In an air cleaner, one shaft with eccentrics runs between two rows of filter cassettes and clamps both, through a loose steel bar. This part carries the shaft at its middle and, as a second copy, at its rear end.

Heights are above the 4 mm steel deck on which it stands.

- The 16 mm shaft lies at 59.3 mm and is turned by hand, half a turn and back at each filter change.
- Two guide rails, 34 mm high, run past it with their backs 25 mm apart.
- The bar, 70 mm wide and 6 thick, moves up and down between 34 and 47 mm. The post must keep it from shifting sideways or lengthways. The bar is lowered over it before the shaft goes in.
- The nearest eccentrics begin 37 mm from its centre.
- Two eccentrics pull it upward with 1,500 N each when the filters are clogged.
- 120 a year.

A flat plate across the shaft does both jobs. It is 25 mm wide, so it fills the gap between the rails and is welded to both as well as to the deck. Its sides are straight to the top, because the bar has to drop over it; the top corners are rounded by 3 mm.

The plate is 6 mm S235. Beside the 16.3 mm bore 4.35 mm remain on each side, which carry 3,000 / (2 x 4.35 x 6) = 57 N/mm². The shaft presses on the bore with 3,000 / (16 x 6) = 31 N/mm². For half a turn and back at a filter change that needs no bush. The top, at 78 mm, leaves 10.5 mm over the bore.

A tab 16 mm wide passes through a slot in the deck and ends flush below. It places the post for welding, so the bores line up without a jig. Outline and bore are laser cut in one go, and the bore is plugged for powder coating.

CAD program (CadQuery, mm):

```python
"""Cam post. Carries the shaft between the two rows of cassettes, and guides the bar that the shaft presses down"""

import cadquery as cq

LIGHT_SHEET = 2
BASE_H, MIDDLE_H, TOP_H, SEAM = 1178, 1365, 647, 5
MIDDLE_Z = BASE_H + SEAM
TOP_Z = MIDDLE_Z + MIDDLE_H + SEAM
MESH_DOOR_H, MESH_DOOR_Z = 318, 955
CARTRIDGE_DOOR_H, CARTRIDGE_DOOR_Z = 1280, 1863
FILTER_DOOR_H, FILTER_DOOR_Z = 456, 2885
DOOR_LAP = 54
FRONTS = {  # heights of a module's foot, sill, lintel and head
    module: (foot, z - h / 2 + DOOR_LAP, z + h / 2 - DOOR_LAP, foot + height) for module, foot, height, z, h in (
        ("Base", 0, BASE_H, MESH_DOOR_Z, MESH_DOOR_H), ("Middle", MIDDLE_Z, MIDDLE_H, CARTRIDGE_DOOR_Z, CARTRIDGE_DOOR_H),
        ("Top", TOP_Z, TOP_H, FILTER_DOOR_Z, FILTER_DOOR_H))}
SPONGE_GAP = 5.3
FILTER_DECK_Z, FILTER_DECK_T = FRONTS["Top"][1], 4
FILTER_W = 508
FILTER_X = 295
FILTER_FLANGE_W = 25
FILTER_FLANGE_H = 30
FILTER_Z = FILTER_DECK_Z + SPONGE_GAP
FILTER_FLANGE_Z = FILTER_Z + FILTER_FLANGE_H
FILTER_RAIL_PLAY = 1.5
FILTER_RAIL_X = FILTER_W / 2 + FILTER_FLANGE_W + FILTER_RAIL_PLAY
CAM_D = 30
CAM_THROW = 3
CAM_SHAFT_D = 16
CAM_OFFSET = 20
CAM_BEARING = CAM_SHAFT_D + 0.3
PRESSURE_BAR_T = 6
CAM_Z, SIDE_CAM_X = FILTER_FLANGE_Z + CAM_D / 2 + CAM_THROW, FILTER_X + FILTER_W / 2 + CAM_OFFSET
CAM_AXES = [(-SIDE_CAM_X, CAM_Z), (0, CAM_Z + PRESSURE_BAR_T), (SIDE_CAM_X, CAM_Z)]  # x, z; the middle shaft clamps both rows, through a bar
CAM_BRACKET_T = 6
CAM_POST_W = 2 * (FILTER_X - FILTER_RAIL_X - LIGHT_SHEET)
CAM_POST_H = 78
CAM_TAB_W = 16


def cam_bearing(outline, shaft_z, tab_x=0):
    """A plate that stands on the deck at y = 0, with a tab through it; x = 0 is the cam shaft's axis."""
    return (
        cq.Workplane("XY")
        .polyline(outline).close()
        .extrude(CAM_BRACKET_T / 2, both=True)
        .edges("|Z and >Y").fillet(3)
        .moveTo(tab_x, -FILTER_DECK_T / 2)
        .rect(CAM_TAB_W, FILTER_DECK_T)
        .extrude(CAM_BRACKET_T / 2, both=True)
        .moveTo(0, shaft_z - FILTER_DECK_Z)
        .circle(CAM_BEARING / 2)
        .extrude(CAM_BRACKET_T / 2, both=True, combine="cut")
    )


x = CAM_POST_W / 2

result = cam_bearing([(x, 0), (x, CAM_POST_H), (-x, CAM_POST_H), (-x, 0)], CAM_AXES[1][1])
```
